Two of these hold the steering servo of a small robot car, one under each mounting ear; that makes 2,000 a year. The servo lies on its side above a flat 2 mm floor plate.

Datum: the line where the ear's vertical seating plane meets the floor, midway across the ear's holes. The ear presses on the part from behind, with M3 screws 7.5 and 17.5 mm above the floor. Two more M3 screws come up through the floor, 9.5 and 17 mm ahead of the seating plane. The servo's body runs forward alongside, 4.55 mm from the datum on one side. There's no room for loose nuts there, and the servo gets replaced now and then.

With the servo stalled, each ear puts on up to 49 N up or down, 58 N sideways and 55 N fore and aft, at 12.5 mm above the floor, and tilts the part fore and aft with up to another 0.44 N m.

Two faces at a right angle with two screws in each make a small bent angle. I cut it from S235 sheet and black it. With no room for nuts, the screws need threads in the part itself. In 3 mm of steel an M3 gets six turns, and steel threads stand being undone again and again better than aluminium ones.

The width is 8.5 mm, centred on the holes, which leaves 0.3 mm to the servo's body. Both legs are 22 mm long. The foot is bent most at its first screw: 55 N on an 11 mm lever, 49 N on 9.5 mm and the 0.44 N m add up to about 183 MPa across the hole. The 58 N sideways adds 16 MPa of bending and, by twisting the foot, 32 MPa of shear. That makes about 207 MPa with every peak at once, against 235 MPa at yield.

The bend has a 2.4 mm inside radius and ends 5.4 mm up. The lower ear hole starts only 0.6 mm above it and would be pulled out of shape, so the holes are drilled and tapped after bending.

CAD program (FreeCAD, mm):

```python
"""Servo bracket."""

import math

import FreeCAD as App
import Part
from FreeCAD import Vector

BASE_Z = 19
SERVO_Z = 31.5
SERVO_HOLES = (49.5, 10)
SERVO_BRACKET_W, SERVO_BRACKET_H, SERVO_FOOT_L, SERVO_FOOT_HOLES = 8.5, 22, 22, (9.5, 17)
SERVO_BRACKET_T, SERVO_BEND_R = 3, 2.4


def angle_section(foot, height, t, radius):
    """A sheet bent square, with its outer corner at the origin."""
    c = radius + t  # centre of the bend, in x and z
    outer = c - (radius + t) * math.sqrt(0.5)
    inner = c - radius * math.sqrt(0.5)
    edges = [
        Part.LineSegment(Vector(c, 0, 0), Vector(foot, 0, 0)),
        Part.LineSegment(Vector(foot, 0, 0), Vector(foot, 0, t)),
        Part.LineSegment(Vector(foot, 0, t), Vector(c, 0, t)),
        Part.Arc(Vector(c, 0, t), Vector(inner, 0, inner), Vector(t, 0, c)),
        Part.LineSegment(Vector(t, 0, c), Vector(t, 0, height)),
        Part.LineSegment(Vector(t, 0, height), Vector(0, 0, height)),
        Part.LineSegment(Vector(0, 0, height), Vector(0, 0, c)),
        Part.Arc(Vector(0, 0, c), Vector(outer, 0, outer), Vector(c, 0, 0)),
    ]
    return Part.Face(Part.Wire([e.toShape() for e in edges]))


section = angle_section(SERVO_FOOT_L, SERVO_BRACKET_H, SERVO_BRACKET_T, SERVO_BEND_R)
section.translate(Vector(0, -SERVO_BRACKET_W / 2, 0))
bracket = section.extrude(Vector(0, SERVO_BRACKET_W, 0))

for x in SERVO_FOOT_HOLES:
    bracket = bracket.cut(Part.makeCylinder(1.5, SERVO_BRACKET_T, Vector(x, 0, 0)))
for side in (-1, 1):
    z = SERVO_Z - BASE_Z + side * SERVO_HOLES[1] / 2
    bracket = bracket.cut(Part.makeCylinder(1.5, SERVO_BRACKET_T, Vector(0, 0, z), Vector(1, 0, 0)))

result = bracket
Part.show(result)
```
